A rover's battery pack, 112 x 70 x 20 mm and 0.29 kg, lies on the flat top of the hull and has to stay put when the rover brakes, is carried, or is turned over for service. Measured from the pack's middle on the hull's surface, x forward, there are M3 threads at (±7, ±46). A foam pad of 100 x 56 mm under the pack is 6 mm thick when free and should be held at 4 mm. A deck closes the space 30 mm above the hull. The pack's wires leave its front end 17 mm to the left, and a radio receiver occupies the right side from x 24 on, beyond y -39. Once the deck is off, a teacher changes the pack with one screwdriver. Yearly need: 500.

Turned over, the pack weighs only 2.8 N, but the squeezed foam pushes harder: soft foam that takes about 5 kPa at this squeeze gives 28 N over 100 x 56 mm. A light strap holds the 31 N of both. Spread over its 71 mm span they bend it with 31 x 71 / 8 = 275 N mm, which is 61 MPa in the 12 mm of width left beside its hole; 5052-H32 yields at about 160 or more. The pad must be of soft foam, as a firm one can push ten times as hard. The strap must press it on its foam and stop it sliding both ways.

I fold a top-hat strap from 1.5 mm 5052. Its inside height is 24 mm, the pack's 20 plus the 4 to which the pad is squeezed, so the screws pull down to a fixed stop and cannot crush the cells. The top lies 25.5 mm above the hull, 4.5 mm under the deck. The legs leave 0.5 mm beside the pack.

Two tongues, 24 mm wide, fold down over the pack's ends, also with 0.5 mm of play. At that width the front tongue stays clear of the wires at 17 mm. The strap is 44 mm wide, so its right foot ends 2 mm before the receiver. Each foot takes two screws in 3.4 mm holes. The top has a 32 mm hole. Laser, brake, tumbling and black anodise finish it.

The part in CadQuery (millimetres):

```python
"""Battery clamp. The origin is the rover's: the pack's middle on the hull's surface lies at (54, 0, 78.5). x is forward, y to the left, z up."""

import cadquery as cq

HULL_TOP = 78.5
CLEAR_M3 = 3.4
THIN = 1.5  # sheet thickness
BATTERY_X, BATTERY_L, BATTERY_W, BATTERY_H = 54, 112, 70, 20
PAD_SQUEEZED = 4
CLAMP_W, CLAMP_PLAY, CLAMP_FOOT, TONGUE_W, TONGUE_H, CLAMP_HOLE = 44, 0.5, 52, 24, 11, 32
CLAMP_SCREWS = [(BATTERY_X + i * 7, j * 46) for i in (-1, 1) for j in (-1, 1)]
Z = cq.Vector(0, 0, 1)


def folded(face, t, r=None):
    """Section of folded sheet: one face runs through the points, the metal lies to its left, bends have the inside radius r."""
    r, points = r or t, [cq.Vector(*p) for p in face]
    ways = [(b - a).normalized() for a, b in zip(points, points[1:])]
    lefts = [Z.cross(w) for w in ways]
    back = [p + (a + b) * (t / (1 + a.dot(b))) for p, a, b in zip(points, lefts[:1] + lefts, lefts + lefts[-1:])]
    section = cq.Sketch().polygon(points + back[::-1] + points[:1])
    for a, b, corners in zip(ways, ways[1:], zip(points[1:], back[1:])):
        for corner, radius in zip(corners, (r + t, r) if a.cross(b).z > 0 else (r, r + t)):
            section = section.reset().vertices(cq.selectors.NearestToPointSelector(corner.toTuple())).fillet(radius)
    return section.reset()


BATTERY_Z = HULL_TOP + PAD_SQUEEZED
CLAMP_TOP = BATTERY_Z + BATTERY_H + THIN

leg, end = BATTERY_W / 2 + CLAMP_PLAY + THIN, BATTERY_L / 2 + CLAMP_PLAY + THIN
foot, low = HULL_TOP + THIN, CLAMP_TOP - TONGUE_H

clamp = (
    cq.Workplane("YZ")
    .workplane(offset=BATTERY_X - CLAMP_W / 2)
    .placeSketch(folded([(CLAMP_FOOT, foot), (leg, foot), (leg, CLAMP_TOP), (-leg, CLAMP_TOP), (-leg, foot), (-CLAMP_FOOT, foot)], THIN))
    .extrude(CLAMP_W)
    .edges("|Z and (<Y or >Y)")
    .fillet(2)
)

# tongues that keep the battery from sliding
tongues = (
    cq.Workplane("XZ")
    .workplane(offset=-TONGUE_W / 2)
    .placeSketch(folded([(BATTERY_X + end, low), (BATTERY_X + end, CLAMP_TOP), (BATTERY_X - end, CLAMP_TOP), (BATTERY_X - end, low)], THIN))
    .extrude(TONGUE_W)
    .edges("|X and <Z")
    .fillet(2)
)

result = (
    clamp.union(tongues)
    .copyWorkplane(cq.Workplane("XY", origin=(0, 0, foot)))
    .pushPoints(CLAMP_SCREWS)
    .hole(CLEAR_M3, THIN)
    .copyWorkplane(cq.Workplane("XY", origin=(BATTERY_X, 0, CLAMP_TOP)))
    .hole(CLAMP_HOLE, THIN)
)
```
